This slide hauls four finger tendons in a prosthetic forearm. z is measured down from the wrist block's face with the hand open, y back from the plane of the cord.

It runs 26 mm down a guide and stops on the guide's foot at z 71.1. The guide has a face at y 6.55 with a dovetail groove, 8.4 at the neck and 11.2 wide for your part, 2.8 deep.

It carries three things:
- a balance bar, 10 high and 6 thick, on a 4 × 14 dowel at z 12.1, which swings 22° each way and must be stopped there;
- a ball-bearing pulley, 13 × 6 with a 6.9 inner ring, on an equal dowel at z 29.6, with the cord hanging 6.2 either side of centre;
- at the front, an adjusting tab 8 wide and 2.5 thick, under an M3 screw at z 40.9.

The bar pulls up and the pulley down with 400 N at the hardest. The nearest neighbours stand 12.6 mm or more to either side of the centre.

It works as a pulley block, so I build it as one: a bar 12 mm wide with two windows through it sideways, each 6.8 mm wide for a 6 mm part. Between the dowels it carries 400 N. At the upper dowel about 74 mm² is left, which gives 5.4 MPa.

The upper window's roof and floor are cut at 22° both ways, so they are the balance bar's stops. In the lower one a shoulder, 6.6 mm across and 0.4 mm high, meets only the pulley's inner ring, and the outer ring runs clear.

The cord's middle hangs only 0.2 mm outside the bar's 6 mm half width, so a notch down each side lets it pass. The foot ends at z 45.1, which leaves the 26 mm stroke. A shallow channel in front keeps the tab straight, over an insert for its screw.

Solid PETG, printed lying on the dovetail, puts the pull along the layers. Layers of 0.1 mm give the shoulder its height. The dowel seats are reamed to 3.97 mm.

CAD program (build123d, mm):

```python
"""Finger slide, with the hand open. Here z runs up: the wrist block's face lies at z = 215.6, and the plane of the cord at y = 17.5."""

from build123d import *

BASE = (Align.CENTER, Align.CENTER, Align.MIN)
TOP = (Align.CENTER, Align.CENTER, Align.MAX)
STOP_PLAY = 0.04
LEAD_IN = 0.4  # the mouths of the dowel seats get a chamfer of half this
ARM_X = -1
SPIGOT_Z = 215.6
CORD_D = 1.5
PULL = 26  # the pinch takes 18 mm of it and a fist 24; the rest goes to stretch
THUMB_PULL = 3.3  # stroke of the thumb's slide, which runs beside this one
SHEAVE = (4, 13, 6)
CORD_R, SHEAVE_ROOM, SHEAVE_PLAY = 6.2, 7.5, 0.4  # to the middle of the cord, and to the wall that keeps it in the groove
RACE_SHOULDER = 6.6  # across: the inner ring stops on it as the dowel is pressed through, and the outer ring stays clear of the wall
TENSION_Y, FINGER_X = 17.5, -8
CORD_X, RETURN_X, THUMB_X = (FINGER_X + k * CORD_R for k in (-1, 2, 3))
SLIDES = {"finger": dict(x=FINGER_X, pull=PULL), "thumb": dict(x=THUMB_X, pull=THUMB_PULL)}
SLIDE_W = 12
SLIDE_FRONT = 10.4
SLIDE_BACK = 23.8
WINDOW_T, WINDOW_H, SHEAVE_Z, CORD_NOTCH = SHEAVE[2] + 2 * SHEAVE_PLAY, 14.5, 186, 1.8
DOWEL = (4, 14)
DOWEL_SEAT_D = 3.97
DOWEL_SINK = 0.2
KNOCK_OUT = 2
WHIPPLE_Z = 203.5
WHIPPLE_W = 10
WHIPPLE_SWING = 22
TAB_W = 8
TAB_PLAY = 0.2
LET_OUT = 1
CLAMP_Z = 174.7
REST_T, REST_RIB = 2.5, 1.5
WEDGE_FRONT = 15
DOVETAIL_NECK, DOVETAIL_W, DOVETAIL_T, DOVETAIL_LANDS = 8.4, 11.2, 2.8, (0.9, 0.5)  # the lands blunt the lip and the foot
GUIDE_T = 5.8
GUIDE_FRONT = 10.8
FOOT_Z = (136.5, 144.5)
RETURN_DROP = 7
TENSIONER_SCREW = (3, 10, 5.7, 1.65)
TENSIONER_INSERT = (4, 5.7)
WRIST = Pos(ARM_X, 0, 0)
LANES = {name: WRIST * Pos(s["x"], 0, 0) for name, s in SLIDES.items()}
FACING = Rot(90, 0, 0)  # z toward the front
WHIPPLE_AT = LANES["finger"] * Pos(0, TENSION_Y, WHIPPLE_Z) * FACING
SHEAVES = {"finger": LANES["finger"] * Pos(0, TENSION_Y, SHEAVE_Z) * FACING, "return": WRIST * Pos(RETURN_X, TENSION_Y, FOOT_Z[1] - RETURN_DROP) * FACING}
DOWEL_FLOOR = GUIDE_FRONT + DOWEL_SINK + DOWEL[1]  # the y on which both dowels stop
DOWEL_DROP = Pos(0, 0, TENSION_Y - DOWEL_FLOOR)
CLAMPS = {"finger": Pos(0, SLIDE_FRONT - REST_T, CLAMP_Z) * FACING, "thumb": Pos(0, WEDGE_FRONT, CLAMP_Z) * FACING}  # on the tab's face


def block(x, y, z):
    """A box between the given limits."""
    return Solid.make_box(x[1] - x[0], y[1] - y[0], z[1] - z[0], Plane((x[0], y[0], z[0])))


def cut(*tools):
    add(list(tools), mode=Mode.SUBTRACT)


def dovetail(x, z0, z1, play=0):
    neck, wide = DOVETAIL_NECK / 2, DOVETAIL_W / 2
    flank = [(neck, 0), (neck, DOVETAIL_LANDS[0]), (wide, DOVETAIL_T - DOVETAIL_LANDS[1]), (wide, DOVETAIL_T)]
    with BuildPart() as foot:
        with BuildSketch(Plane((x, SLIDE_BACK, z0))):
            Polygon(*flank, *[(-u, v) for u, v in reversed(flank)], align=None)
            if play:
                offset(amount=play, kind=Kind.INTERSECTION)
        extrude(amount=z1 - z0)
    return foot.part


def dowel_window(at, shape, shoulder=False):
    # Room for what turns on a dowel; the dowel's reamed, blind seat from the front; and a small hole behind, through which it is driven out
    with BuildPart() as room:
        extrude(shape, amount=WINDOW_T / 2, both=True)
        if shoulder:
            with Locations((0, 0, -WINDOW_T / 2)):
                Cone(RACE_SHOULDER / 2 + SHEAVE_PLAY, RACE_SHOULDER / 2, SHEAVE_PLAY, align=BASE, mode=Mode.SUBTRACT)
        with Locations(DOWEL_DROP):
            Cylinder(DOWEL_SEAT_D / 2, DOWEL[1] + REST_T, align=BASE)
            Cylinder(KNOCK_OUT / 2, GUIDE_T, align=TOP)
    return at * room.part


def slide_bar(name, front, top):
    # A bar on its dovetail, with the hole for its tab's insert
    half, foot = SLIDE_W / 2, FOOT_Z[1] + SLIDES[name]["pull"]
    with BuildPart() as bar:
        add(block((-half, half), (front, SLIDE_BACK), (foot, top)))
        chamfer(bar.edges().filter_by(Axis.Z).group_by(Axis.Y)[-1], half - DOVETAIL_NECK / 2)
        add(dovetail(0, foot, top))
        with Locations(CLAMPS[name]):
            Cylinder(TENSIONER_INSERT[0] / 2, TENSIONER_SCREW[1] + 1, align=TOP, mode=Mode.SUBTRACT)
    return bar.part


# A pulley block: the whippletree swings in its upper window and stops on roof and floor, the sheave runs in the lower one
half, foot, local = SLIDE_W / 2, FOOT_Z[1] + PULL, LANES["finger"].inverse()
with BuildSketch() as upper:
    for side in (-1, 1):
        Rectangle(2 * SLIDE_W, WHIPPLE_W + 2 * STOP_PLAY, rotation=side * WHIPPLE_SWING)
with BuildSketch() as lower:
    with Locations((0, SHEAVE_ROOM)):
        Rectangle(2 * SLIDE_W, WINDOW_H, align=(Align.CENTER, Align.MAX))
with BuildPart() as slide:
    add(slide_bar("finger", SLIDE_FRONT - REST_RIB, SPIGOT_Z - LET_OUT))
    cut(block((-TAB_W / 2 - TAB_PLAY, TAB_W / 2 + TAB_PLAY), (0, SLIDE_FRONT), (foot, SPIGOT_Z)))
    cut(dowel_window(local * WHIPPLE_AT, upper.sketch), dowel_window(local * SHEAVES["finger"], lower.sketch, shoulder=True))
    # A notch in each side lets the cord pass
    with BuildSketch(Plane.XY.offset(foot)):
        with Locations((-half, TENSION_Y), (half, TENSION_Y)):
            RegularPolygon(CORD_NOTCH + CORD_D / 2, 4)
    extrude(amount=SHEAVE_Z - foot, mode=Mode.SUBTRACT)
    chamfer([edge for edge in slide.edges().filter_by(GeomType.CIRCLE) if abs(edge.arc_center.Y - SLIDE_FRONT) < 0.01 and edge.arc_center.Z > SHEAVE_Z - 1], LEAD_IN / 2)

result = slide.part
```
